- Forms one long wall of a welded hydraulic oil tank, 92 x 440 x 328 mm outside, and closes its share of the bottom.
- Datum: the tank's middle in plan, and its underside.
- A folded steel cover, 1.9 mm thick, forms the top and both ends. Its end walls' inner faces stand at ±218.1 mm, and its top's underside at z 326.1.
- The opposite wall lies at 46 mm on the far side of the middle.
- The tank stands on a frame tube and is welded to it. The tube is 50.8 mm wide and runs lengthwise under one half of the bottom, from 2.4 mm beyond the middle to 2.4 mm outside the wall. A cross tube of the same height passes under the other half.
- Load: 12 litres of oil, up to 0.32 m deep, at about 80 °C, with vibration. No gas pressure; the tank breathes.
- Every seam must be oil-tight and reachable by a hand torch from outside.
- 1,000 a year.

If wall and bottom were separate sheets, the tank would have a long seam at each lower corner, where oil stands deepest and vibration bends the joint. I fold the wall and half of the bottom from one sheet instead. Two such pieces meet in a single flat seam along the middle. The frame tube covers that seam once the tank stands on it, and about half of each seam between the bottom and an end wall, so all three seams must be welded, ground flush underneath and tested for leaks before the tank goes on the frame.

The sheet is S235, 1.9 mm, laser-cut and bent once with 2 mm inside. The wall is 326 mm high, the bottom leg reaches 46 mm, and the piece is 436.2 mm long, to fill the space between the end walls.

Oil 0.32 m deep presses with 2.7 kPa. Taken over the whole wall, that gives about 0.45 x 0.0027 x 324² / 1.9² = 35 MPa, so it needs no ribs. The upper corners are rounded by 2 mm to follow the inside of the cover's folds.

CAD program (CadQuery, mm):

```python
"""Tank side. A long side of the oil tank with half of its bottom, about the tank's middle in plan; the tank's underside lies at z = 308."""

import cadquery as cq

GAUGE = 1.9
FRAME_TOP = 308
TANK_X, TANK_Y, TANK_TOP = (-304, -212), (560, 1000), 636
BEND = 2  # inner bend radius

half = (TANK_X[1] - TANK_X[0]) / 2
top = TANK_TOP - GAUGE

side = (
    cq.Workplane("XZ")
    .moveTo(0, FRAME_TOP)
    .lineTo(half - GAUGE - BEND, FRAME_TOP)
    .tangentArcPoint((half, FRAME_TOP + GAUGE + BEND), relative=False)
    .lineTo(half, top)
    .lineTo(half - GAUGE, top)
    .lineTo(half - GAUGE, FRAME_TOP + GAUGE + BEND)
    .tangentArcPoint((half - GAUGE - BEND, FRAME_TOP + GAUGE), relative=False)
    .lineTo(0, FRAME_TOP + GAUGE)
    .close()
    .extrude((TANK_Y[1] - TANK_Y[0]) / 2 - GAUGE, both=True)
    .edges("|X and >Z")
    .fillet(2)
)

result = side
```
